- Needed: 300 a year, for the rotation drive of a wafer robot.
- It drives a hollow 50:1 reducer from a 20-tooth motor pulley, at half the motor's 3000 rpm. HTD 3M belt, 6 mm wide, shafts 59.2 mm apart.
- Datum: the end face of the reducer's input, which looks down. It is 34 mm across with a 21 mm bore, and has six M3 threads on a 27.5 mm circle.
- The belt's middle plane lies 5 mm below that face.
- A cable tube 20.2 mm across passes down through the axis and must not be touched.
- The motor pulley has flanges on both sides. The belt is fitted from below, with the motor moved in.
- The robot's peak of 56 N m, over 50 and over the reducer's efficiency of about 0.7, puts 1.6 N m on this pulley.
- It runs in a closed body whose air is drawn downward.

Half the motor's speed from 20 teeth means 40 teeth here, on a pitch diameter of 38.2 mm. A stock pulley clamps on a shaft, and here there is only a hollow end face, so I turn this one from 6061-T6 as a ring and mill the HTD grooves. The load is light: 1.6 N m on a 19.1 mm radius is 84 N of belt pull.

- **Bore:** 21 mm, which leaves 0.4 mm all round the cable tube.
- **Fixing:** six M3 screws pass straight through. Their holes keep 2 mm of metal to the tooth roots.
- **Centring:** a rim 2 mm high fits round the input's 34 mm end, so the screws needn't centre the pulley.
- **Teeth:** 7 mm long, 0.5 mm more than the belt on each side.
- **Flange:** only one, 41 mm across, at the top. The lower end stays open so that the belt slips on from below; the motor pulley's two flanges keep it in line.

The model, in CadQuery:

```python
"""Rotation pulley. Its seat on the reducer's input lies on z = 0."""

import math
import cadquery as cq

BELT_PITCH = 3
BELT_LAND = 0.38
GROOVE_R, GROOVE_DEPTH, GROOVE_FLARE, GROOVE_TIP_R = 0.89, 1.28, 15, 0.3  # the HTD 3M groove; its radius is 0.02 more than the belt tooth's
ROTATION_TEETH = 40
PULLEY_WEB = 8.5  # from a made pulley's seat to its screws' heads
PULLEY_FLANGE = (41, 1.5)  # diameter and thickness
REDUCER_20 = dict(bore=21, end=34, end_bolts=(27.5, 6))
M3_CLEAR = 3.4
PILOT_H = 2


def polar(r, angle):
    return r * math.cos(math.radians(angle)), r * math.sin(math.radians(angle))


def pitch_r(teeth):
    return teeth * BELT_PITCH / (2 * math.pi)


def toothed(teeth, z0, z1):
    tip = pitch_r(teeth) - BELT_LAND
    centre = tip - GROOVE_DEPTH + GROOVE_R
    c, s = polar(1, GROOVE_FLARE)

    # the rounding between a groove's flank and the land
    off = GROOVE_R + GROOVE_TIP_R
    along = math.sqrt((tip - GROOVE_TIP_R) ** 2 - (off - centre * s) ** 2) - centre * c
    x, y = centre - off * s + along * c, off * c + along * s
    angle = math.degrees(math.atan2(y, x))
    mx, my = polar(GROOVE_TIP_R, (angle + GROOVE_FLARE - 90) / 2)

    root = (centre - GROOVE_R * s, GROOVE_R * c)
    flank = (x + GROOVE_TIP_R * s, y - GROOVE_TIP_R * c)
    middle = (x + mx, y + my)
    land = polar(tip, angle)

    profile = cq.Workplane("XY", origin=(0, 0, z0)).moveTo(land[0], -land[1])
    for k in range(teeth):
        turn = 360 * k / teeth
        tc, ts = polar(1, turn)

        def at(point, side=1):
            px, py = point[0], side * point[1]
            return px * tc - py * ts, px * ts + py * tc

        profile = (
            profile.threePointArc(at(middle, -1), at(flank, -1))
            .lineTo(*at(root, -1))
            .threePointArc(at((centre - GROOVE_R, 0)), at(root))
            .lineTo(*at(flank))
            .threePointArc(at(middle), at(land))
            .threePointArc(polar(tip, turn + 180 / teeth), polar(tip, turn + 360 / teeth - angle))
        )
    return profile.close().extrude(z1 - z0)


web, (flange_d, flange_t) = PULLEY_WEB, PULLEY_FLANGE
bolts_d, bolts = REDUCER_20["end_bolts"]

flange = cq.Workplane("XY", origin=(0, 0, -flange_t)).circle(flange_d / 2).extrude(flange_t + PILOT_H)
pilot = cq.Workplane("XY").circle(REDUCER_20["end"] / 2).extrude(PILOT_H)
bore = cq.Workplane("XY").circle(REDUCER_20["bore"] / 2).extrude(-web)
screws = cq.Workplane("XY").polarArray(bolts_d / 2, 0, 360, bolts).circle(M3_CLEAR / 2).extrude(-web)

result = toothed(ROTATION_TEETH, -web, -flange_t).union(flange).cut(pilot).cut(bore).cut(screws)
```
